On the side of a welding robot's turret, this part carries a wire spool and the start of the conduit that the wire runs into. Take the front one of two M8 mounting screws as the datum: the other is 50 mm behind it, the spool's spindle is 46 mm behind and 69 mm above, held by three M6 on a 28 mm circle, one on top, and a 252 mm guard stands round the spindle on the outer face. The conduit's insulating plate needs a level seat 205 mm above the datum, with M4 screws 148 and 132 mm behind it and 25 and 63 mm out from the inner face; nearby, 153 mm behind and 49 mm out, a live nut 16 mm across its corners needs about 8 mm of air. Spool and hub weigh 5.4 kg with their centre 55 mm off the outer face; allow twice that weight in any direction. 300 a year.

The spool wants an upright plate and the conduit a level one, so I cut a single blank from 4 mm S355 and bend its top edge outward once. The inner radius is 5 mm, a little over the thickness.

The worst load is 5.4 x 9.81 x 2 = 106 N, square to the line from the mounting screws to the spool's centre. That lever is 88 mm long, which makes 9.3 N m. Across the plate at the two 9 mm holes about 72 mm of width is left, which gives 49 MPa. Strength is no problem, and the thickness is there for stiffness.

From the spindle the plate leans back and up as an arm, 82 mm wide at the bend. The shelf's underside lies 6 mm higher than the guard's top. It reaches 72 mm from the inner face, enough for both M4 screws. A 32 mm hole gives the live nut its 8 mm of air. Powder coating keeps off rust.

The part in OpenSCAD (millimetres):

```openscad
// Spool bracket. x runs backward, y up and z outward from the inner face; the front mounting screw stands at x = 68, y = 184. The arm's end is bent over the spool.

$fn = 180;
eps = 0.01;

// clearance holes for M4, M6 and M8
CLEAR_4 = 4.5;
CLEAR_6 = 6.6;
CLEAR_8 = 9;

SPOOL_PAD_HOLES = [[68, 184], [118, 184]];
SPOOL = [114, 253];
BRACKET_X = 127;
BRACKET = 4;
BRACKET_BEND = 5;
BRACKET_TOP = 389;
BRACKET_REACH = 72;

start = BRACKET_TOP - BRACKET - BRACKET_BEND;
left = 160;
right = 242;

// corner points [x, y, radius]
BRACKET_OUTLINE = [
    [left, start, 0],
    [142, 320, 40],
    [70, 285, 25],
    [52, 169, 12],
    [140, 169, 12],
    [168, 255, 60],
    [242, 355, 30],
    [right, start, 0]
];

SPINDLE_HOLES = ring_of(3, 28, 90);
CONDUIT = [176, 221];
CONDUIT_D = 32;  // 8 of air round the coupling's live nut
GUIDE_HOLES = [[152, 216], [190, 200]];

function polar(r, angle) = r * [cos(angle), sin(angle)];

function ring_of(count, d, start = 0) =
    [for (k = [0 : count - 1]) polar(d / 2, start + 360 * k / count)];

function xy(p) = [p[0], p[1]];
function unit(v) = v / norm(v);

// The arc that rounds corner p between its neighbours a and b.
function corner(a, p, b, r) =
    r == 0 ? [p] :
    let (
        u = unit(p - a),
        v = unit(b - p),
        turn = atan2(cross(u, v), u * v),
        begin = p - u * r * tan(abs(turn) / 2),
        centre = begin + sign(turn) * r * [-u[1], u[0]],
        from = atan2(begin[1] - centre[1], begin[0] - centre[0]),
        steps = ceil($fn * abs(turn) / 360)
    )
    [for (k = [0 : steps]) centre + polar(r, from + turn * k / steps)];

// A face within corner points [x, y, radius].
module outline(points) {
    count = len(points);
    polygon([
        for (k = [0 : count - 1])
            each corner(
                xy(points[(k + count - 1) % count]),
                xy(points[k]),
                xy(points[(k + 1) % count]),
                points[k][2]
            )
    ]);
}

module plate() {
    linear_extrude(BRACKET)
        difference() {
            outline(BRACKET_OUTLINE);
            for (p = SPOOL_PAD_HOLES)
                translate(p) circle(d = CLEAR_8);
            for (p = SPINDLE_HOLES)
                translate(SPOOL + p) circle(d = CLEAR_6);
        }
}

// Section of the bend and the wall over the spool, with y to the right and z up.
module bend_profile() {
    translate([start - eps, 0]) square([2 * eps, BRACKET]);
    translate([start, BRACKET + BRACKET_BEND])
        intersection() {
            difference() {
                circle(BRACKET + BRACKET_BEND);
                circle(BRACKET_BEND);
            }
            translate([0, -20]) square(20);
        }
    translate([start + BRACKET_BEND, BRACKET + BRACKET_BEND])
        square([BRACKET, BRACKET_REACH - BRACKET - BRACKET_BEND]);
}

module bend() {
    translate([left, 0, 0])
        rotate([90, 0, 90])
            linear_extrude(right - left) bend_profile();
}

// A hole down through the wall; p is [distance outward, distance backward].
module top_hole(p, d) {
    translate([p[1], BRACKET_TOP + eps, p[0] - BRACKET_X])
        rotate([90, 0, 0])
            cylinder(d = d, h = BRACKET + 2 * eps);
}

difference() {
    union() {
        plate();
        bend();
    }
    // guide screws
    for (p = GUIDE_HOLES) top_hole(p, CLEAR_4);
    // conduit
    top_hole(CONDUIT, CONDUIT_D);
}
```
